The pilot of a floating disc craft boards over its tail, and an upright web on the centre line must carry that walkway down to the belly. Datum is the hull's centre, x toward the tail, z up from the level seam.

The walkway's underside curves from z = 269 at x = 983 to z = 106 at x = 2,135. The belly's inside is level at -307 from x = 690 to 765, and rises from there to -128 at x = 2,135. A battery cradle fills the inner end: its end wall is at x = 982.5, its floor's underside at z = -153. The centre frame's underside, at z = -42, must be propped from below between x = 690 and 715 when the craft floats. A buoyancy block, 200 long and 150 high, sits through the web at x = 1,980, z = 0. A cross bulkhead stands at x = 1,273, with the drain just outboard at 1,340. A former closes the rim at x = 2,232. The load is a pilot of 850 N anywhere on the walkway. 12 a year.

The web has to fill a tall, curved space and carry shear, with as little mass as possible. I cut it from 12 mm rigid foam board by laser: at 12 a year a flat profile needs no tool, and the skins and walkway bonded to its edges act as flanges.

There are no lightening windows, because a foot can land anywhere along the top. The weakest place is the buoyancy block's opening, where 41 mm remains above and 63 mm below at the outer end. If the block carries nothing, shear in a single 12 mm board would average 850 / (12 × 104) = 0.7 MPa there and peak at 1.5 times that, 1.0 MPa. The board is PET foam of 100 kg/m³, which bears only about 0.8 MPa. So a cheek of the same board, with the same opening, is bonded on each face from x = 1,830 to 2,130 over the web's full height. The three layers together bring the mean down to 850 / (36 × 104) = 0.23 MPa and the peak to 0.34 MPa, under half of what the foam bears. The two cheeks add 0.14 kg.

At the inner end the web runs on under the cradle as a keel. A 30 mm wide nib then rises in front of the cradle to the frame, so that water pushing on the belly is passed up. A half-round notch of 12 mm radius in the bottom edge, just outboard of the bulkhead, lets water cross to the drain.

The model, in CadQuery:

```python
"""Tail rib. The web under the walkway; it has no windows.

Drawn flat: x runs toward the tail, y is the height above the level seam, and z = 0 is the middle of the web's thickness.
"""

from math import cos, radians, sqrt
import cadquery as cq

SECTOR = 60
HULL_R, CROWN, NOSE_R = 2250, 335, 130
DUCT_AT = 1470
LAND_R = 765
PANEL_WALL = 1.55
FLOAT_WALL = 1.9
WALK_CORE = 20
WALK_FACE = 0.8
FOAM_T = 25
FRAME_BAND = 16
RIB_T, KEEL_FROM, LIMBER_D = 12, 690, 24
BLOCK_AT, BLOCK = 1980, (200, 500, 150)            # flotation block
CHEEK_L, CHEEK_T = 300, 12         # bonded on each face, round the block's opening
DECK_R = ((HULL_R - NOSE_R) ** 2 + (CROWN - NOSE_R) ** 2) / 2 / (CROWN - NOSE_R) + NOSE_R
WAIST = DUCT_AT * cos(radians(SECTOR / 2))
PLATE_T = 2
SHEET_T = 1.5
GAP = 80                           # between the plates
FLOOR_Z = GAP / 2 + PLATE_T        # top of the cockpit floor
FLAT_AT = 715
CRADLE_Z = (-153, 36)
CRADLE_END = 981


def deck_z(r, inset=0):
    return CROWN - DECK_R + sqrt((DECK_R - inset) ** 2 - r * r)


def at(x, inset, side):
    return (x, side * deck_z(x, inset))


WALK_R = DECK_R - FLOAT_WALL - 0.2                 # of the core's top
WALK_FACE_R = WALK_R - WALK_CORE - 0.1
WALK_INSET = DECK_R - WALK_FACE_R + WALK_FACE + 0.1          # of what lies under it
RIB_ROOT = CRADLE_END + SHEET_T + 0.2
CRADLE_X = (FLAT_AT + 2 * SHEET_T + 4, CRADLE_END - SHEET_T - 4)
top = WALK_INSET

thin, thick, step = PANEL_WALL + 0.1, FLOAT_WALL + 0.1, WAIST - 1
knuckle, tip, cradle, frame = HULL_R - NOSE_R + 15, HULL_R - FLOAT_WALL - 0.3 - FRAME_BAND, CRADLE_Z[0] - 0.2, -FLOOR_Z - 0.2
full_t = RIB_T + 2 * CHEEK_T

web = (
    cq.Workplane("XY")
    .workplane(offset=-full_t / 2)
    .moveTo(*at(RIB_ROOT, top, 1))
    .threePointArc(at((RIB_ROOT + knuckle) / 2, top, 1), at(knuckle, top, 1))
    .lineTo(tip, 55)
    .lineTo(tip, -55)
    .lineTo(*at(knuckle, thick, -1))
    .threePointArc(at((knuckle + step) / 2, thick, -1), at(step, thick, -1))
    .lineTo(*at(step, thin, -1))
    .threePointArc(at((step + LAND_R) / 2, thin, -1), at(LAND_R, thin, -1))
    .lineTo(KEEL_FROM, -deck_z(LAND_R, thin))
    .lineTo(KEEL_FROM, frame)
    .lineTo(CRADLE_X[0] - 2, frame)
    .lineTo(CRADLE_X[0] - 2, cradle)
    .lineTo(RIB_ROOT, cradle)
    .close()
    .moveTo(BLOCK_AT, 0)
    .rect(BLOCK[0] + 0.2, BLOCK[2] + 0.2)
    .extrude(full_t)
)

# lets water across to the drain plug
limber = (
    cq.Workplane("XY")
    .workplane(offset=-full_t / 2)
    .moveTo(*at(WAIST + FOAM_T / 2 + LIMBER_D * 2 / 3, thick, -1))
    .circle(LIMBER_D / 2)
    .extrude(full_t)
)

# the cheeks share the web's outline and opening
thickness = (
    cq.Workplane("XY")
    .box(3 * HULL_R, 4 * CROWN, RIB_T)
    .union(cq.Workplane("XY").box(CHEEK_L, 2 * CROWN, full_t).translate((BLOCK_AT, 0, 0)))
)

result = web.intersect(thickness).cut(limber)
```
